Needed: the spring that brings the robot's waist to rest when the control has failed. One lies on each side of a sliding steel dog, in a curved track under the turntable; 400 a year.

Measured from the waist axis, the track runs from radius 48 to 66 mm. It is 11.5 mm high, except for the last 6° at its closed end, where it is 10 mm high to hold your piece. Between that end and the dog there are 68°. The dog's face covers nearly the whole section of the track.

The moving arm brings 21 J, and the dog may travel 23° at most. The pin that takes the blow is good for 2.5 kN. Stops are rare, but the piece must not rattle in daily work. The track is dry and closed, and can be reached only with the turntable off.

Rubber that is squeezed needs somewhere to go, so the section comes first. The track offers 18 × 11.5 = 207 mm². I fill 14 × 10 = 140 mm² of it and keep the piece against the outer wall. The height of 10 mm matches the low end of the track, which holds it.

The estimated stroke for 21 J is 18°, or about 19 mm, which is 26% of the length. The section then swells to about 190 mm², still less than the track; only the low end, with 180 mm², holds it back a little. The mean force is 21 J / 19 mm = 1.1 kN, and the estimated peak 2.4 kN. That is close to the pin's limit, so it has to be tested.

The material is polyurethane rubber of 95 Shore A, die cut from 10 mm sheet as a flat arc with 3 mm corners. It is 68.3° long, 0.3° more than its room, so it sits lightly pressed and can't rattle.

The part in build123d (millimetres):

```python
"""Stop buffer."""

from contextlib import contextmanager
from build123d import *

TRACK_R = (48, 66)
TRACK_ARC = 113
TRACK_CORNER = 3
DOG_ARC = 45
BUFFER_W, BUFFER_T, BUFFER_PRESS = 14, 10, 0.3  # the last: degrees that a free buffer is longer than its room


@contextmanager
def layer(axis, start, end, mode=Mode.ADD):
    """A sketch that is extruded from start to end along "x", "y" or "z", or along the z of a place."""
    plane, way = {"x": (Plane.YZ, 1), "y": (Plane.XZ, -1), "z": (Plane.XY, 1)}[axis] if isinstance(axis, str) else (Plane(axis), 1)
    with BuildSketch(plane.offset(way * start)) as sketch:
        yield sketch
    extrude(sketch.sketch, amount=way * (end - start), dir=plane.z_dir, mode=mode)


def sector(radii, start, end, corner):
    """The part of a ring between two angles, with round corners."""
    with BuildSketch() as part:
        with BuildLine():
            inner, outer = CenterArc((0, 0), radii[0], start, end - start), CenterArc((0, 0), radii[1], start, end - start)
            Line(inner @ 0, outer @ 0)
            Line(inner @ 1, outer @ 1)
        make_face()
        fillet(part.vertices(), corner)
    return part.sketch


half = (TRACK_ARC - DOG_ARC + BUFFER_PRESS) / 2
with BuildPart() as buffer:
    with layer("z", 0, BUFFER_T):
        add(sector((TRACK_R[1] - BUFFER_W, TRACK_R[1]), -half, half, TRACK_CORNER))

result = buffer.part
```
